Takes the waste heat of two thermoelectric modules in a shaking stack and passes it to a fin pack below. Datum: top face, midway between the modules; x right, y rearward; mm.
- Modules: 40 × 40 at (±25, 0), pressed down by M4 screws at (±25, ±31) that reach 5.4 into the part with 630 N each.
- Fin pack: 76.4 wide, 106 long, 29 high, bonded underneath. Air runs front to rear and must not escape sideways.
- Stand-offs below: M4 at (±52, −49), (±52, 24), screwed from above and flush.
- Temperature probe, 3 × 25, from the front edge. Cut-out 8 wide on the underside, M3, with a tab that ends 5 to the right of the screw.
- A fixed duct begins at y 61 when the stack, on its 3 mm orbit, is at its rearmost.
- Heat: up to 150 W. 1,500 a year.

A constant section with two side walls suits an extrusion, here in 6063. Each length is sawn off, then its top is skimmed flat for the modules.

- The base is 116 × 116 × 6 mm. Six millimetres gives the clamp screws their thread and holds the 3.1 mm probe bore with about 1.4 mm above and below it.
- Two walls, 78 mm apart and 29 mm high, stand beside the fin pack and keep the air between the fins. They thin from 2.4 to 2 mm.
- The base is 10 mm longer than the fins. With their rear ends flush, that leaves a strip at the front for the 8 mm cut-out. The cut-out's M3 hole is at (33, −51), so its tab ends at x 38, 1 mm short of the right wall. With the hole at x 34 the tab would end at x 39, hard against the wall, with no play for the extrusion's tolerance.
- The stand-off holes lie outside the walls, clear of the air, and are countersunk so that nothing rises above the top face.

The model, in OpenSCAD:

```openscad
// Heat sink.

$fn = 96;
eps = 0.01;

// Each place and its mirror image.
function pairs(places) = [for (p = places, side = [-1, 1]) [side * p.x, p.y]];

PELTIER_X = 25;
CLAMP_HOLES = pairs([[PELTIER_X, -31], [PELTIER_X, 31]]);
SENSOR_X = -34;
SENSOR_DEPTH = 25;
SINK_CUTOUT = [33, -51];  // the cut-out's tab ends 1 mm short of the right wall
SINK = [116, 116, 6];
SINK_Y = 2;
CHANNEL = 78;
CHANNEL_T = [2.4, 2];  // wall thickness at the root and at the tip
FIN_H = 29;
POSTS = pairs([[52, -49], [52, 24]]);

// Holes of diameter d through the base, at each place.
module holes(d, at) {
    for (p = at)
        translate([p.x, p.y, -SINK.z - eps])
            cylinder(h = SINK.z + 2 * eps, d = d);
}

// Countersinks of radius r at the top face, at 90 degrees.
module countersinks(r, at) {
    for (p = at)
        translate([p.x, p.y, -r])
            cylinder(h = r + eps, r1 = 0, r2 = r + eps);
}

// The heat sink's profile, with its top at 0: a base, and two walls beside the fin pack.
module sink_section() {
    root = -SINK.z;
    tip = -SINK.z - FIN_H;
    x = CHANNEL / 2;
    right = [
        [x, root],
        [x, tip],
        [x + CHANNEL_T[1], tip],
        [x + CHANNEL_T[0], root],
        [SINK.x / 2, root],
        [SINK.x / 2, 0]
    ];
    left = [for (i = [len(right) - 1 : -1 : 0]) [-right[i].x, right[i].y]];
    polygon(concat(left, right));
}

difference() {
    translate([0, SINK_Y, 0])
        rotate([90, 0, 0])
            linear_extrude(height = SINK.y, center = true)
                sink_section();

    holes(4, CLAMP_HOLES);
    holes(3, [SINK_CUTOUT]);
    holes(4.5, POSTS);
    countersinks(4.5, POSTS);

    // Sensor hole, from the front edge into the base
    translate([SENSOR_X, SINK_Y - SINK.y / 2 - eps, -SINK.z / 2])
        rotate([-90, 0, 0])
            cylinder(h = SENSOR_DEPTH + eps, r = 1.55);
}
```
